A robot's upper arm must be caught at both ends of its swing by a pin that stands in the arm, 168 mm from the shoulder axis. The arm offers a 28 mm socket, 50 mm deep, with an M8 cross thread 9 mm in from its mouth. Measured outward from that mouth, the turret's two stop lands begin at 28 and 34 mm, and the turret wall is at 68 mm. A buffer sleeve of 27 mm bore, 48 mm outside and 40 mm long has to grip the free end. The lands meet the sleeve 10 degrees aslant of the pin's path. The shoulder drive can press with 3,920 N m, which is 23.7 kN here. A full-speed crash brings about 310 J and may spoil the pin, but not the castings, and a technician must be able to renew it. 300 a year are needed.

The pin is meant to be the weak member, so I turn it from C45 bar, leave it soft and blacken it. It is a plain cylinder, 27.9 mm by 112 mm: 50 mm fills the socket and 62 mm stands out, which leaves 6 mm to the turret wall.

The further land overlaps the last 28 mm, so its push acts 48 mm from the socket's mouth: 23.7 kN x 48 mm = 1,140 N m. On the plastic modulus, 27.9³ / 6 = 3,620 mm³, that is about 314 MPa. The bar must yield above this to hold the drive. Normalised C45 of this size is only guaranteed for about 305 MPa, so I order the bar with a certificate of its yield. A crash goes beyond it and bends the pin.

There is no shoulder, flat or thread. The set screw bears on the plain surface, and 0.1 mm of play lets the pin slide in. A 1 mm chamfer at each end leads it into the socket and the sleeve.

CAD program (CadQuery, mm):

```python
"""J2 stop: the shoulder's stop pin. z runs from its free end, at 72, into the arm's socket, whose mouth is at 134."""

import cadquery as cq

J2_PIN_D = 28
J2_PIN_TIP = 72
J2_PIN_MOUTH = 134
J2_PIN_DEPTH = 50
J2_PIN_PLAY = 0.1


result = (
    cq.Workplane("XY", origin=(0, 0, J2_PIN_TIP))
    .circle((J2_PIN_D - J2_PIN_PLAY) / 2)
    .extrude(J2_PIN_MOUTH + J2_PIN_DEPTH - J2_PIN_TIP)
    .faces("<Z or >Z")
    .edges()
    .chamfer(1)
)
```
